- Datum: centre of a 12 mm steel ball that carries a robot car's nose, 6 mm above the floor.
- Job: keep that ball in place, free to roll any way, under a circuit board whose underside is 8.9 mm up.
- Four steel balls of 3.5 mm bear on it from above, at 45 degrees to the car's axis, 6.1 from the centre line and 4.8 up. A separate cap from 6.5 to 8.9 backs them and drops in after them.
- Board holes: 2.4 mm, at 8.4 left and right.
- Behind, two sensors hang from the board. They start 7.9 mm back and lie 4.6 to 9.4 off the centre line.
- Load: about 1 N in use, 30 N from a pressing hand.
- Dry running on dusty indoor floors, 0 to 50 °C.
- 10,000 a year.

The balls run dry against the housing, so it is acetal, which slides well on steel. It is moulded, open at the top: everything drops in from above and the board closes it.

The bore leaves 0.15 mm round the big ball. It closes to an 11.5 mm mouth, so the ball can't fall out, and the housing ends 3.4 mm above the floor.

The cup is 17.1 mm across at the top and clears the sensors. At that size the wall outside each small ball would be only 0.3 to 0.6 mm. I open it there with windows about 2.7 wide, from 3.7 up to the top. A sill 0.8 mm high and 0.3 thick remains below each; its filling and strength are to be tested.

Two ears, 8.1 deep, take 2.2 mm thread-forming screws in 1.75 pilots. Walls and pockets are drafted toward the open top or away from it, so the mould needs no slides.

The part in CadQuery (millimetres):

```python
"""Caster housing."""

import math
import cadquery as cq

WHEEL_D = 43
AXLE_Z = WHEEL_D / 2
MOTOR_H = 10
BOARD_T = 1.6
BOARD_TOP = AXLE_Z - MOTOR_H / 2
BOARD_Z = BOARD_TOP - BOARD_T
PITCH = 2.54
BALL_D = 12
BALL_PLAY = 0.15
CASTER_D, CASTER_LOW, CASTER_LIP, CASTER_DRAFT, WINDOW_DRAFT = 17.1, -2.6, 0.4, 1, 3.2
CASTER_TOP = BOARD_Z - BALL_D / 2
CASTER_SCREW_X = 8.4
CASTER_EAR_D = 5.8
CASTER_EAR_LOW = 0.8
CASTER_PILOT = 1.75
SUPPORT_D, SUPPORT_R, SUPPORTS = 3.5, 6.1, 4
WINDOW_W, WINDOW_SILL, POCKET_FLOOR = 2.6, 3.7, 2.9


def row(count, pitch=PITCH):
    """Places along x, centred on 0."""
    return [((k - (count - 1) / 2) * pitch, 0) for k in range(count)]


def caster_blank():
    sill = CASTER_D / 2 - (CASTER_TOP - WINDOW_SILL) * math.tan(math.radians(WINDOW_DRAFT))
    foot = sill - (WINDOW_SILL - CASTER_LOW) * math.tan(math.radians(CASTER_DRAFT))
    housing = (
        cq.Workplane("XZ")
        .polyline([(0, CASTER_LOW), (foot, CASTER_LOW), (sill, WINDOW_SILL), (CASTER_D / 2, CASTER_TOP), (0, CASTER_TOP)])
        .close()
        .revolve(360, (0, 0), (0, 1))
        .faces("<Z")
        .edges()
        .fillet(0.8)
    )
    ears = (
        cq.Workplane("XY", origin=(0, 0, CASTER_TOP))
        .slot2D(2 * CASTER_SCREW_X + CASTER_EAR_D, CASTER_EAR_D)
        .extrude(CASTER_EAR_LOW - CASTER_TOP, taper=CASTER_DRAFT)
    )
    return housing.union(ears)


seat = BALL_D / 2 + BALL_PLAY
mouth = -CASTER_LOW - CASTER_LIP
mouth_r = math.sqrt(seat**2 - mouth**2)
half = math.asin(mouth / seat) / 2
cavity = (
    cq.Workplane("XZ")
    .moveTo(mouth_r, -mouth)
    .threePointArc((seat * math.cos(half), -seat * math.sin(half)), (seat, 0))
    .lineTo(seat + 0.1, CASTER_TOP)
    .lineTo(0, CASTER_TOP)
    .lineTo(0, CASTER_LOW)
    .lineTo(mouth_r, CASTER_LOW)
    .close()
    .revolve(360, (0, 0), (0, 1))
)

top = cq.Workplane("XY", origin=(0, 0, CASTER_TOP))
pockets = (
    top.polarArray(SUPPORT_R, 45, 360, SUPPORTS)
    .circle(SUPPORT_D / 2 + 0.14)
    .extrude(POCKET_FLOOR - CASTER_TOP, taper=0.6)
)
windows = (
    top.polarArray(CASTER_D / 2, 45, 360, SUPPORTS)
    .rect(4, WINDOW_W + 0.1)
    .extrude(WINDOW_SILL - CASTER_TOP, taper=0.6)
)
pilots = (
    top.pushPoints(row(2, 2 * CASTER_SCREW_X))
    .circle(CASTER_PILOT / 2)
    .extrude(CASTER_EAR_LOW - 0.8 - CASTER_TOP, taper=0.6)
)

result = caster_blank().cut(cavity).cut(pockets).cut(windows).cut(pilots)
```
